- The catch wheel of a robot joint's safety brake. A sprung 4 mm pin drops in from outside and stops it; the motor shaft may then slip inside it.
- Datum: the shaft's axis.
- It turns on a steel sleeve of 24.94 mm, between two friction washers 36 mm across, pressed by up to 394 N.
- The withdrawn pin's tip stands 23 mm from the axis.
- Slip torque up to 3.7 N m, met suddenly at full motor speed.
- The reducer behind it is 100:1; the arm may turn by 1° at most before the pin catches.
- Room along the axis 3 mm.
- Dry, inside a closed housing with magnetic encoder rings near by.
- 120 a year.

The 1° at the arm is 100° at the star, so four spokes are enough. From rest the star turns 90° at most before a spoke is caught, or 0.9° at the arm. More spokes would leave the falling pin less time to enter a gap at speed.

It is laser cut from 2.5 mm stainless 304, which does not rust against the linings and is barely magnetic beside the encoder rings. The disc is 36 mm across, like the washers, so the whole lining bears. The spokes measure 44 mm from end to end, and their corners clear the withdrawn pin by 0.8 mm.

When caught, a spoke takes 3.7 / 0.020 = 185 N. Acting 2 mm from the root, that bends it with only 25 MPa. The bore is reamed to 25 mm after cutting, since the star must slip on the sleeve without wobbling.

CAD program (FreeCAD, mm):

```python
"""Brake star."""

import FreeCAD as App
import Part
from FreeCAD import Vector

CLUTCH_SLEEVE = 25
CLUTCH_D = 36
STAR_T = 2.5
STAR_D = 44

star = Part.makeCylinder(CLUTCH_D / 2, STAR_T)
tab = Part.makeBox(8, 6, STAR_T, Vector(STAR_D / 2 - 8, -3, 0))
star = star.multiFuse([tab.rotated(Vector(0, 0, 0), Vector(0, 0, 1), angle) for angle in (0, 90, 180, 270)])
bore = Part.makeCylinder(CLUTCH_SLEEVE / 2, STAR_T + 2, Vector(0, 0, -1))
star = star.cut(bore).removeSplitter()

result = star
Part.show(result)
```
